Water must not get between the centre body of a spraying drone and the cover over its electronics. The joint is opened for service and closed again by screws. A seal is needed for it.

- The joint is flat and follows a closed polygon with corners, from the body's centre, at (±142, ±27), (±117, ±62), (±110, ±100.5) and (±42, ±139.7).
- The body's rim runs from 0.5 to 3 mm inside this line.
- The cover presses with a ledge that reaches 1.9 mm inside the line.
- Closed, rim and ledge are 2 mm apart, set by hard stops.
- The cover's nearest screw boss is more than 8 mm inside the line.
- Rain and hosing, IP65. One per drone, 2,000 a year.

The gap is fixed at 2 mm, so the seal's free thickness sets its squeeze. Closed-cell foam of 3 mm is pressed by a third; open-cell foam would still let water through at that squeeze. That takes up the unevenness of two large mouldings without bending the cover between its screws, as solid rubber would tend to do.

The ring is 3.5 mm wide and starts on the outline itself. It overlaps the 2.5 mm rim by half a millimetre on either side, so it still covers the rim if it is laid slightly off. Ledge and rim overlap by 1.4 mm, and that strip does the sealing.

The shape is flat with plain corners, so a steel-rule die cuts it from sheet in one stroke. One closed piece has no butt joint that could leak. The price is the waste sheet inside the ring.

The model, in build123d:

```python
"""Canopy seal."""

import math
from build123d import *

BODY_FLAT = 142  # the faces from which the arms leave
BODY_SIDE, BODY_NOTCH, BODY_DIAGONAL = 27, (117, 62), (-45, 33.5)
SEAL_T, SEAL_W = 3, 3.5  # the ledge squeezes it by a third


def turned(angle, along, across=0):
    c, s = math.cos(math.radians(angle)), math.sin(math.radians(angle))
    return along * c - across * s, along * s + across * c


def both_sides(points):
    """A closed outline from its +x half, given from tail to nose."""
    return [*points, *((-x, y) for x, y in reversed(points))]


def inset(points, by):
    """An anticlockwise polygon with all its edges moved inward."""
    out = []
    for a, b, c in zip([points[-1], *points], points, [*points[1:], points[0]]):
        m, n = (Vector(p[1] - q[1], q[0] - p[0]).normalized() for p, q in ((a, b), (b, c)))
        shift = (m + n) * (by / (1 + m.dot(n)))
        out.append((b[0] + shift.X, b[1] + shift.Y))
    return out


_CORNERS = [(BODY_FLAT, BODY_SIDE), BODY_NOTCH, *(turned(60, BODY_FLAT, across) for across in BODY_DIAGONAL)]
BODY_OUTLINE = both_sides([*((x, -y) for x, y in reversed(_CORNERS)), *_CORNERS])

with BuildPart() as seal:
    with BuildSketch():
        Polygon(*inset(BODY_OUTLINE, 0), align=None)
        Polygon(*inset(BODY_OUTLINE, SEAL_W), align=None, mode=Mode.SUBTRACT)
    extrude(amount=SEAL_T)

result = seal.part
```
